- Holds the stator of a 230 V screwdriver motor and joins gear case to rear housing. Datum: its front end; stations in mm, angles about the axis.
- Gear case, 38.95 across, enters 0 to 20; a shield rim, 38.9 across, follows to 23. Both take M3 screws at 10, at 15, 75, 135 and 315 degrees.
- Stator, 37.95 across: 35 to 121. Insulated windings, 35 across, reach 24 and 132.
- The flat lead of a torque transducer in the gear case, 4 x 0.3, runs to the rear housing at 45 degrees, 18 mm from the axis: past the windings, and in slots of the shield rim and the stator.
- Rear housing, 37.95 across, enters 134 to 162. M2.5 threads at 144, at 0, 90 and 270 degrees; M3 earth screw at 154, 90 degrees.
- Button, 12 across: 152, 180 degrees. Lamps, 3 across: 158.5, at 164 and 196 degrees.
- A 44 mm band continues the outside behind 162.
- A fixed nut passes 23.8 mm from the axis.
- 2.2 N m peak; the stator's heat must get out.
- 300 a year.

The stator's heat leaves through this wall, and the load is small, so the housing is 6061 aluminium, bored and turned from tube.

- The outside is 44 mm. That matches the band and passes the nut with 1.8 mm to spare, and all joining screws but the earth screw are countersunk.
- The bore is 39 mm for the gear case, then 37, then 38 to the rear end. The stator is glued in, since its fit is loose and the motor's torque would turn it. It slides in from behind and stops on the 37 mm shoulder, which also leaves 1 mm of room round the insulated winding.
- The step at 23 mm traps the shield's rim against the gear case.
- Walls are 2.5 mm at the front, 3 mm over the stator and 2 mm at the 42 mm waist.
- Cross holes are drilled in a jig, since they must meet threads in two other pieces.

It is anodised, but the fits and the earth screw's seat stay bare, so that current can pass.

CAD program (build123d, mm):

```python
"""Motor housing. Its front end is z = 0 in the solid; the stations named _Z count from a point 499 mm ahead of it."""

from dataclasses import dataclass
from math import cos, radians, sin, tan
from build123d import *

LEAD_IN = 0.3  # chamfer at the mouth of a reamed or tapped hole
PITCH = {2: 0.4, 2.5: 0.45, 3: 0.5, 4: 0.7, 5: 0.8, 6: 1, 8: 1.25}
CLEAR = {2: 2.2, 2.5: 2.9, 3: 3.4, 4: 4.5, 5: 5.5, 6: 6.6}
SUNK_HEAD = 2.24  # ISO 10642: head over thread diameter


def C(size):
    return "chamfer", size


def R(size):
    return "radius", size


class Turned:
    """A turned shape: (diameter, station, edge) along its outside and its bore, front to rear. Its origin is its front face."""

    def __init__(self, outside, bore=()):
        self.z, self.length = outside[0][1], outside[-1][1] - outside[0][1]
        self.outside = [(d, z - self.z, *edge) for d, z, *edge in outside]
        self.bore = [(d, z - self.z, *edge) for d, z, *edge in bore] or [(0, 0), (0, self.length)]


@dataclass
class Holes:
    """Like holes. at: (mouth, way in) of each; kind: drill, flat, ream or tap; depth: of the full diameter or thread."""

    name: str
    kind: str
    d: float
    at: list
    depth: float
    through: bool = False
    counterbore: tuple = None
    countersink: float = None
    pitch: float = None
    point: float = 140

    def __post_init__(self):
        self.at = [(Vector(p), Vector(way).normalized()) for p, way in self.at]
        if self.kind == "tap":
            self.pitch = self.pitch or PITCH[self.d]
        self.drill_d = {"tap": round((self.d - (self.pitch or 0)) * 20) / 20, "ream": round(self.d - 0.2, 1)}.get(self.kind, self.d)
        self.drill_depth = self.depth + (0 if self.through else {"tap": 2 * (self.pitch or 0), "ream": 0.6}.get(self.kind, 0))
        lead_in = self.d + 2 * LEAD_IN if self.kind in ("ream", "tap") and not self.counterbore else 0
        self.mouth = lead_in if self.countersink is None else self.countersink


def polar(radius, angle, z=0):
    return Vector(radius * cos(radians(angle)), radius * sin(radians(angle)), z)


def radial(radius, angles, *heights):
    return [(polar(radius, a, z), polar(-1, a)) for a in angles for z in heights]


def point_of(d, angle=140):
    """Length of a drill's point."""
    return d / 2 / tan(radians(angle / 2))


GEARCASE_D, DRIVER_D, SEAM_Z = 39, 44, 499
SEAM_SCREW_Z, SEAM_SCREW_ANGLES = 509, (15, 75, 135, 315)  # the motor housing is pushed on without turning, so the transducer's lead stays straight
WAIST_D, CASE_SCREW_Z, CASE_SCREW_ANGLES = 42, 643, (0, 90, 270)
DIMPLE_Z, DIMPLE_ANGLES = 632, (199, 211)
BUTTON_Z = 651
BUTTON_D = 12
LAMP_Z = 657.5
LAMP_ANGLES = (164, 196)
BRASS_Z = 661
SHIELD_END_Z = 522
STATOR_Z = 534
STATOR_D = 38
EARTH_WASHER_T = 0.4
BOND_ANGLE, BOND_Z, BOND_SEAT_D = 90, 653, 6.5  # screws with toothed washers bond end cap, rear housing and motor housing


def half_section(shape):
    corners = shape.outside + shape.bore[::-1]
    with BuildSketch(Plane.XZ) as section:
        Polygon(*[(d / 2, z) for d, z, *_ in corners][::-1 if shape.outside[0][0] < shape.bore[0][0] else 1], align=None)
        for d, z, *edge in corners:
            for kind, size in edge:
                (chamfer if kind == "chamfer" else fillet)(section.vertices().sort_by_distance((d / 2, z, 0))[0], size)
    return section.sketch


def drill(*groups):
    """Cuts each group of holes into the part being built."""
    for h in groups:
        wall = [(h.d, -0.5)]
        if h.mouth:
            wall = [(h.mouth, -0.5), (h.mouth, 0), (h.d, (h.mouth - h.d) / 2)]
        if h.counterbore:
            wall = [(h.counterbore[0], -0.5), h.counterbore, (h.d, h.counterbore[1])]
        wall.append((h.d, h.depth + 0.5 * h.through))
        if h.drill_depth > h.depth:
            wall += [(h.drill_d, h.depth), (h.drill_d, h.drill_depth)]
        tip = wall[-1][1] + (0 if h.through or h.kind == "flat" else point_of(h.drill_d, h.point))
        with BuildPart(mode=Mode.PRIVATE) as cutter:
            with BuildSketch(Plane.XZ):
                Polygon((0, -0.5), *[(d / 2, z) for d, z in wall], (0, tip), align=None)
            revolve(axis=Axis.Z)
        with Locations(*[Plane(p, z_dir=way).location for p, way in h.at]):
            add(cutter.part, mode=Mode.SUBTRACT)


def turned_part(shape, *holes):
    with BuildPart() as part:
        revolve(half_section(shape), Axis.Z)
        drill(*holes)
    return part.part


def bond_hole(diameter, z, wall):
    """A bond screw's clearance hole, under a bare seat for its toothed washer."""
    return Holes("bond screw", "drill", CLEAR[3], radial(diameter / 2, [BOND_ANGLE], z), wall, True, (BOND_SEAT_D, EARTH_WASHER_T))


WINDING_ROOM_D = 37
MOTOR_HOUSING = Turned(
    [(41.5, SEAM_Z), (DRIVER_D, SEAM_Z + 3, R(4)), (DRIVER_D, 632, R(10)), (WAIST_D, 639, R(3)), (WAIST_D, BRASS_Z)],
    [(GEARCASE_D, SEAM_Z, C(0.5)), (GEARCASE_D, SHIELD_END_Z), (WINDING_ROOM_D, SHIELD_END_Z), (WINDING_ROOM_D, STATOR_Z), (STATOR_D, STATOR_Z), (STATOR_D, BRASS_Z, C(0.5))])
MOTOR_HOUSING_HOLES = [
    Holes("seam screws", "drill", 3.2, radial(DRIVER_D / 2, SEAM_SCREW_ANGLES, SEAM_SCREW_Z - SEAM_Z), 2.6, True, countersink=3 * SUNK_HEAD),
    Holes("dimples", "drill", 2, radial(DRIVER_D / 2, DIMPLE_ANGLES, DIMPLE_Z - SEAM_Z), 0.8, point=118),
    Holes("case screws", "drill", CLEAR[2.5], radial(WAIST_D / 2, CASE_SCREW_ANGLES, CASE_SCREW_Z - SEAM_Z), 2, True, countersink=2.5 * SUNK_HEAD),
    Holes("button", "drill", BUTTON_D + 0.2, radial(WAIST_D / 2, [180], BUTTON_Z - SEAM_Z), 3, True),
    Holes("lamps", "drill", 3.1, radial(WAIST_D / 2, LAMP_ANGLES, LAMP_Z - SEAM_Z), 2, True),
    bond_hole(WAIST_D, BOND_Z - SEAM_Z, 2),
]

result = turned_part(MOTOR_HOUSING, *MOTOR_HOUSING_HOLES)
```
